The first reduction wheel in a small servo takes the motor's drive and passes it to a steel pinion fixed in its centre. z=0 is its lower face; millimetres.

The motor's brass pinion has 8 teeth, module 0.3, 20°, profile shift +0.5. It stands 7.2 from the wheel's axis, from z=-0.65 to 1.05, and must turn five times for each turn of the wheel. The centre pinion has stub teeth ⌀2.74, hardened, from z=0 to 1.8, which press in and must not slip at 15 mN m. Motor stall is 3.3 mN m and the wheel runs at up to 4,040 rpm, greased.

Room: radius 6.32; the rim between z=-0.65 and 1.25; within radius 3 of the axis up to z=2.15. We need 100,000 a year.

Five to one on 8 teeth means 40. The centre distance of 7.2 mm equals 0.3 × 24, so the wheel's shift must be -0.5 to cancel the pinion's. With a tip diameter of 12.3 mm it keeps 0.17 mm from the radius limit.

Tooth force is only 3.3 / 1.2 = 2.8 N, so aluminium 7075 is strong enough, and it keeps the inertia of a fast wheel low. Bare aluminium would wear against brass at this speed, so the teeth are hard anodised. They are cut thinner to allow for the coating.

A rim 0.9 mm thick fits the low space, but is a short seat for a press joint. A ⌀4.6 hub doubles the seat to 1.8 mm, where there is height for it. The ⌀2.7 seat is reamed and kept free of anodising, so the hard stub teeth bed into bare metal with 0.04 mm of press. The blank is turned and then hobbed on that seat, which keeps the teeth concentric.

The model, in CadQuery:

```python
"""First wheel."""

import math
import cadquery as cq

FINE = 0.3
COAT = 0.027  # hard anodising makes the wheels' teeth so much thicker
TEETH = 40
SHIFT = -0.5
TIP_D = 12.3
THINNING = 0.04 + COAT
ANGLE = 20
EDGE = 0.1
SMALL_SEAT_D = 2.7
WHEEL_1_T = 0.9
STUB_1_L = 1.8
WHEEL_1_HUB_D = 4.6
ROOT_D = FINE * (TEETH + 2 * SHIFT - 2.5)


def polar(r, degrees):
    return r * math.cos(math.radians(degrees)), r * math.sin(math.radians(degrees))


def flank():
    """Radius and half angle of a tooth at three points of its involute."""
    alpha, pitch_d = math.radians(ANGLE), FINE * TEETH
    base_d = pitch_d * math.cos(alpha)
    half = (math.pi / 2 + 2 * SHIFT * math.tan(alpha)) / TEETH - THINNING / pitch_d + math.tan(alpha) - alpha
    start, end = (math.sqrt((max(d, base_d) / base_d) ** 2 - 1) for d in (ROOT_D, TIP_D))
    rolls = [math.sqrt(start ** 2 + (end ** 2 - start ** 2) * k / 2) for k in range(3)]
    return [(base_d / 2 * math.hypot(1, t), math.degrees(half - t + math.atan(t))) for t in rolls]


def toothed():
    """The outline of the gear, with a tooth on +x."""
    pitch, root_r = 360 / TEETH, ROOT_D / 2
    (foot_r, foot), (mid_r, mid), (tip_r, tip) = flank()
    outline = cq.Workplane("XY").moveTo(*polar(root_r, -foot))
    for a in (k * pitch for k in range(TEETH)):
        outline = (
            outline
            .lineTo(*polar(foot_r, a - foot))
            .threePointArc(polar(mid_r, a - mid), polar(tip_r, a - tip))
            .threePointArc(polar(tip_r, a), polar(tip_r, a + tip))
            .threePointArc(polar(mid_r, a + mid), polar(foot_r, a + foot))
            .lineTo(*polar(root_r, a + foot))
            .threePointArc(polar(root_r, a + pitch / 2), polar(root_r, a + pitch - foot))
        )
    return outline.close()


hub = cq.Workplane("XY").circle(WHEEL_1_HUB_D / 2).extrude(STUB_1_L)

wheel = (
    toothed().extrude(WHEEL_1_T)
    .union(hub)
    .faces(">Z").workplane(origin=(0, 0, 0)).hole(SMALL_SEAT_D)
    .faces(">Z").edges(cq.selectors.RadiusNthSelector(0)).chamfer(EDGE)
)

result = wheel
```
